- Ring under the eight tilting pads of a hydro generator's thrust bearing. It holds the screws that set the pads' heights and spreads 250 kN on the oil bath's floor.
- Heights from the stator frame's top; bearings anticlockwise.
- Floor: recess 540 across, sole at 82, eight M12 threads at radius 250, from 22.5° every 45°. A raised island of radius 122 stands in its middle. The floor must not be pierced.
- Support screws: M24 x 1.5, radius 195, 2.8° clockwise of each pad's middle (0°, 45° and so on). Full thread from 112 down to 87, tip at 86; set by 2 either way. 31.25 kN each.
- Their lock plates lie at height 115, each held by an M8 screw 67 further out.
- Pad stops: M12, radius 215, midway between pads, shoulders at 115.
- Clean oil, 25 years. 50 a year.

Threads for the pads' screws could go into the floor itself, but deep ones would risk a leak. A separate ring lets them run right through while the floor stays whole.

Its height is 115 − 82 = 33. A screw set lowest still ends 2 above the floor, so its tip never presses there. About 25 of thread is engaged: 31,250/(0.5·π·24·25) = 33 MPa, easy for S355. The ring rests on its whole underside, at 250,000/(π·(270² − 125²)) = 1.4 MPa.

The outside has 0.1 play in the recess, which centres it. The 250 bore clears the island by 3 a side. Eight counterbores, 13 deep, sink the M12 heads so that they don't stand in the way of the spanner that sets the pads.

At about 45 kg it needs a hoist, and the M12 stop threads take eye bolts for that. The blank is flame-cut, turned, drilled and tapped.

The model, in build123d:

```python
"""Bearing seat. Its underside, at height 82, lies on z = 0."""

from build123d import *

CLEAR = {4: 4.5, 5: 5.5, 6: 6.6, 8: 9, 10: 11, 12: 13.5, 16: 17.5}
BLIND = {4: 9, 5: 16, 6: 16, 8: 22, 10: 24, 12: 24}  # depth of a blind tapped hole
EDGE = 1
SPIGOT_PLAY = 0.1
FLOOR_Z = 45
FLOOR_T = 40
FLOOR_RECESS = 3
FLOOR_TOP = FLOOR_Z + FLOOR_T
SEAT_R, SEAT_BORE_R, SEAT_TOP, SEAT_BOLT_R, SEAT_COUNTERBORE_D, SEAT_COUNTERBORE = 270, 125, 115, 250, 20, 13
SEAT_Z = FLOOR_TOP - FLOOR_RECESS
PADS = 8
PAD_ARC = 35
PIVOT_R = 195
PIVOT_SHARE = 0.58
PIVOT_A = (0.5 - PIVOT_SHARE) * PAD_ARC
SUPPORT_THREAD = 24
LOCK_PLATE_ARM = 67
STOP_R = 215
STOP_THREAD = 12


def around(count, first=0):
    return [first + 360 * k / count for k in range(count)]


PAD_AS = around(PADS)
GAP_AS = around(PADS, 180 / PADS)


def upright(angle, r=0, z=0, side=0):
    """A place with x pointing outward and z up."""
    return Rot(0, 0, angle) * Pos(r, side, z)


def circle_of(angles, r, z=0):
    return Locations(*[upright(a, r, z) for a in angles])


def annulus(outer, inner, z=0):
    with BuildSketch(Plane.XY.offset(z)) as ring:
        Circle(outer)
        Circle(inner, mode=Mode.SUBTRACT)
    return ring.sketch


high = SEAT_TOP - SEAT_Z
with BuildPart() as seat:
    extrude(annulus(SEAT_R - SPIGOT_PLAY / 2, SEAT_BORE_R), amount=high)
    chamfer(seat.edges().filter_by(GeomType.CIRCLE), EDGE)
    with circle_of([a + PIVOT_A for a in PAD_AS], PIVOT_R, high):
        Hole(SUPPORT_THREAD / 2)
        with Locations((LOCK_PLATE_ARM, 0)):
            Hole(8 / 2, BLIND[8])
    with circle_of(GAP_AS, STOP_R):  # pad stops; eye bolts go here for lifting
        Hole(STOP_THREAD / 2)
    with circle_of(GAP_AS, SEAT_BOLT_R, high):
        CounterBoreHole(CLEAR[12] / 2, SEAT_COUNTERBORE_D / 2, SEAT_COUNTERBORE)

result = seat.part
```
